In a scissor lift, some arm ends sit away from the bracket that holds their pin, and something has to fill the gap so that the arm cannot wander along the pin.

- The pin is 24.96 mm in diameter and fixed in the bracket.
- From the bracket's face, the arm's boss begins at 41 mm. Total end play should be about 1 mm.
- The boss's end face is 36 mm in diameter, with a lined bore of 28 mm seat diameter. The filler must bear on the steel, not on the liner alone.
- The arm swings through 44° each time the lift moves. Side wind presses it against the filler with about 120 N.
- The pin is pushed through during assembly.
- Damp air. 120 a year.

A plain ring does it. A length of 40 mm in the 41 mm gap leaves the 1 mm of play asked for. The outside is 50 mm, wider than the boss's 36 mm face, so that whole face bears on steel from the liner's seat outward. At 120 N the pressure there is about 0.4 MPa, so S235 needs no hardening.

The bore is 25.2 mm, about 0.24 mm larger than the pin. The ring carries no load across the pin, so a loose fit is enough and the pin slides through by hand. Chamfers of 0.5 mm in the bore guide its tip, and 1 mm chamfers break the outer edges.

It is turned and bored from bar, and zinc plated against rust, which paint on a rubbing face would not survive.

CAD program (build123d, mm):

```python
"""Arm spacer."""

import math
from build123d import *

BOSS_D = 50
BOSS_L = 40
SPACER_BORE = 25.2


def outline(corners):
    """A sketch through corners (u, v) or (u, v, radius)."""
    with BuildSketch() as flat:
        Polygon(*[c[:2] for c in corners], align=None)
        for radius in {c[2] for c in corners if len(c) > 2 and c[2]}:
            fillet([v for v in flat.vertices() if any(c[2:] == (radius,) and math.dist(c[:2], (v.X, v.Y)) < 1e-4 for c in corners)], radius)
    return flat.sketch


def turned(profile, degrees=360, mode=Mode.ADD):
    """Revolves (radius, z) corners about z."""
    revolve(Plane.XZ * outline(profile), Axis.Z, degrees, mode=mode)


r, bore = BOSS_D / 2, SPACER_BORE / 2
with BuildPart() as spacer:
    turned([(bore + 0.5, 0), (r - 1, 0), (r, 1), (r, BOSS_L - 1), (r - 1, BOSS_L), (bore + 0.5, BOSS_L), (bore, BOSS_L - 0.5), (bore, 0.5)])

result = spacer.part
```
